This small part limits the travel of a sprung drive wheel at both ends. It sits on a 20 mm guide rod that has a 6 mm hole drilled across it; take that hole's axis as the datum.

At full droop a guide housing pushes down on the part through a loose rubber ring, 30 mm outside and 3 mm thick, whose underside lies 6 mm above the datum. That force is the spring preload, 600 N as set and 1050 N with the nut fully down. At full bump a second rubber ring, glued in the sliding block, comes up from below. Its top rests 18 mm under the datum and must meet the part after 12 mm of travel. Everything happens in a greased chamber of 32 mm bore that slides past the part. 800 a year.

A plain ring fixed by a pin is enough, because the load is small and purely along the rod. The two rubber rings put its faces 6 mm either side of the hole, so it is 12 mm high. An outside of 30 mm backs the whole rubber ring and clears the chamber by 1 mm all round.

The 20.03 mm bore slides onto the rod. One 6 mm cross hole takes a spring pin 28 mm long, which stays 1 mm below the surface at each end and can't score the chamber. The pin bears on about 4 mm of wall each side: 1050 / (2 x 4 x 6) = 22 MPa, which leaves C45 ample room for a hard bump from below. The hole leaves 3 mm of steel above and below.

It is turned from bar, cross-drilled and chamfered 0.5 mm so that no edge cuts the rubber. Grease protects it, so it has no coating.

CAD program (build123d, mm):

```python
"""Stop collar. Its lower face is on z = 0, so the cross hole's axis, the datum, is at z = 6."""

from build123d import *

RUN = 0.03
EDGE, LEAD = 0.3, 0.5
ROD_D = 20
STOP_D = 30
STOP_T = 12
STOP_PIN = (6, 28)


def section(corners, origin=0):
    """A closed half section as (radius, z) points, z from origin, with its chamfers cut."""
    plain = [Vector(c[0] / 2, c[1] - origin) for c in corners]
    points = []
    for k, corner in enumerate(corners):
        ways = (plain[k - 1], plain[(k + 1) % len(plain)])
        points += [plain[k] + (w - plain[k]).normalized() * corner[2] for w in ways] if len(corner) > 2 else [plain[k]]
    return [(round(p.X, 4), round(p.Y, 4)) for p in points]


def tube_section(bore, outside, length, edge=EDGE):
    return section([(bore, 0, edge), (outside, 0, edge), (outside, length, edge), (bore, length, edge)])


def sketch_of(points):
    with BuildSketch(Plane.XZ) as half:
        Polygon(*points, align=None)
    return half.sketch


STOP_SECTION = tube_section(ROD_D + RUN, STOP_D, STOP_T, LEAD)

with BuildPart() as collar:
    revolve(sketch_of(STOP_SECTION), Axis.Z)
    with Locations(Location((0, 0, STOP_T / 2), (90, 0, 0))):
        Cylinder(STOP_PIN[0] / 2, STOP_D + 2, mode=Mode.SUBTRACT)

result = collar.part
```
